We need the fixed cutter of a hand pruner: it cradles a live stem while a blade slices past its flat rear face. Datum: pivot axis, x towards the handles, y towards the palm.

- **Blade:** closed, its edge is an arc of R50 about (−34.5, 22.5), ending at (−53, −24). It must pass your edge by at least 1 mm. It opens 40°, upwards at the jaw.
- **Pivot bolt:** 8.0 mm square, turned 48° from x, keyed to this part.
- **Lock pin:** 5.6 mm square neck, sliding on the 48° line, centre 14 to 21 mm from the pivot. This part stops it at both ends.
- **Palm handle:** M4 screws at (21.8, 21.5) and (35, 23.2); pads bear on the tang's edges at (20.5, 12) and (34.5, 28).
- **Moving handle:** its rounded front, near (13.7, −14.5) when closed, must stop on your heel at 40°.

Worst loads are 1,440 N from a stem 25 mm out, or 655 N at the tip. Outdoor use; 100,000 a year.

The tip load decides the material. The jaw is 6.6 mm deep and 3.2 mm thick about 29 mm in from the tip, so 655 N gives 655 × 29 / (3.2 × 6.6² / 6) = 820 MPa. I blank it from 4 mm C45 and harden it to about 48 HRC.

The throat has a 17 mm radius, and the edge rises towards the tip to keep the stem in. A 2 mm land, milled square to the rubbing face, makes the cutting corner; a 60° bevel clears the wood above it. The outer face is relieved by 0.8 mm.

The square hole is 8.1 mm with R1 corners. The slot is 5.8 mm wide and 12.6 mm long, so its ends stop the neck after exactly 7 mm, and 7 mm of metal stays between the two. Both are shaved for fit. The 4.5 mm screw holes are drilled, because only 2.8 mm of metal lies beside them, too little for punching in 4 mm plate.

CAD program (CadQuery, mm):

```python
"""Hook."""

import math

import cadquery as cq

SQUARE = 8.1
SQUARE_R = 1
LOCK_ANGLE, LOCKED, LOCK_TRAVEL = 48, 14, 7
PIN_NECK = 5.6
HOOK_SLOT = 5.8
HOOK_T = 4
HOOK_JAW = [(-55, -20.5, 0.8), (-39.5, -24, 50), (-11.8, -24, 16.5)]  # as blanked, with stock on its edge
HOOK_EDGE = [(-55, -21), (-39.5, -24.5, 50), (-11, -24.5, 17), (-12.3, -4, 10), (-17, 4)]
HOOK_BEVEL, HOOK_LAND = 60, 2  # the land is milled square to the rubbing face, the bevel above it ground
HOOK_TANG = [(41, 29, 5), (39.5, 16.5, 5), (26.5, 19.5, 6)]
HOOK = [*HOOK_JAW, (-13, 7, 16), (13, 25.5, 20), *HOOK_TANG, (15.5, 5.5, 10), (16, -10.5, 14), (4.5, -17, 3),
        (-11, -31, 50), (-42, -31, 40), (-52.5, -26, 6)]
RELIEF_LINE = [(11.5, -21), (-3.5, -9.5, 18), (-24.5, -27.5, 20), (-45, -27, 40), (-60, -22.5)]
RELIEF_DEPTH, RELIEF_R, RELIEF_W = 0.8, 1, 12  # milled flat, not coined to a slope
HOOK_SCREWS = [(21.8, 21.5), (35, 23.2)]
HOOK_HOLE = 4.5
LOCK_LINE = cq.Workplane("XY").transformed(rotate=(0, 0, LOCK_ANGLE))
SLOT_MIDDLE = LOCKED + LOCK_TRAVEL / 2


def corner_arc(a, b, c):
    """The start, middle and end of the arc that rounds the corner b between a and c."""
    corner, radius = cq.Vector(*b[:2]), b[2]
    into = (corner - cq.Vector(*a[:2])).normalized()
    out = (cq.Vector(*c[:2]) - corner).normalized()
    reach = radius * into.cross(out).Length / (1 + into.dot(out))
    middle = corner + (out - into).normalized() * (math.hypot(radius, reach) - radius)
    return corner - into * reach, middle, corner + out * reach


def outline(corners):
    """The closed wire around the corners, each rounded to its radius."""
    arcs = [corner_arc(a, b, c) for a, b, c in zip(corners[-1:] + corners, corners, corners[1:] + corners[:1])]
    wire = cq.Workplane("XY").moveTo(arcs[-1][2].x, arcs[-1][2].y)
    for start, middle, end in arcs:
        wire = wire.lineTo(start.x, start.y).threePointArc(middle, end)
    return wire.close()


def path(corners):
    """The open wire along the corners, rounded between its ends."""
    line = cq.Workplane("XY").moveTo(*corners[0][:2])
    for a, b, c in zip(corners, corners[1:], corners[2:]):
        start, middle, end = corner_arc(a, b, c)
        line = line.lineTo(start.x, start.y).threePointArc(middle, end)
    return line.lineTo(*corners[-1][:2]).wire()


def across(corners):
    """The plane across the start of a line: its x points to the line's right, its y along Z."""
    start = cq.Vector(*corners[0][:2])
    along = (cq.Vector(*corners[1][:2]) - start).normalized()
    return cq.Workplane(cq.Plane(origin=start, xDir=along.cross(cq.Vector(0, 0, 1)), normal=along * -1))


def rounded_rect(width, height, radius):
    return cq.Sketch().rect(width, height).vertices().fillet(radius)


def bevel(edge, angle, land, face):
    """What the wheel takes off an edge that has the metal on its right, from Z = land out to Z = face."""
    rise, top = math.tan(math.radians(angle)), 1.05 * face
    return (
        across(edge)
        .polyline([(-1, land - rise), ((top - land) / rise, top), (-1, top)])
        .close()
        .sweep(path(edge), transition="transformed")
    )


hook = outline(HOOK).extrude(HOOK_T)
hook = hook.cut(LOCK_LINE.placeSketch(rounded_rect(SQUARE, SQUARE, SQUARE_R)).extrude(HOOK_T))
hook = hook.cut(
    LOCK_LINE.center(SLOT_MIDDLE, 0)
    .placeSketch(rounded_rect(LOCK_TRAVEL + PIN_NECK, HOOK_SLOT, SQUARE_R))
    .extrude(HOOK_T)
)
hook = hook.faces(">Z").workplane(origin=(0, 0, 0)).pushPoints(HOOK_SCREWS).hole(HOOK_HOLE)

relief = (
    across(RELIEF_LINE)
    .center(-RELIEF_W / 2, HOOK_T - RELIEF_DEPTH + HOOK_T / 2)
    .placeSketch(rounded_rect(RELIEF_W, HOOK_T, RELIEF_R))
    .sweep(path(RELIEF_LINE), transition="transformed")
)
edge = (
    across(HOOK_EDGE)
    .center(-HOOK_T / 2, HOOK_T / 2)
    .rect(HOOK_T, HOOK_T)
    .sweep(path(HOOK_EDGE), transition="transformed")
)
hook = hook.cut(relief).cut(edge).cut(bevel(HOOK_EDGE, HOOK_BEVEL, HOOK_LAND, HOOK_T))

result = hook
```
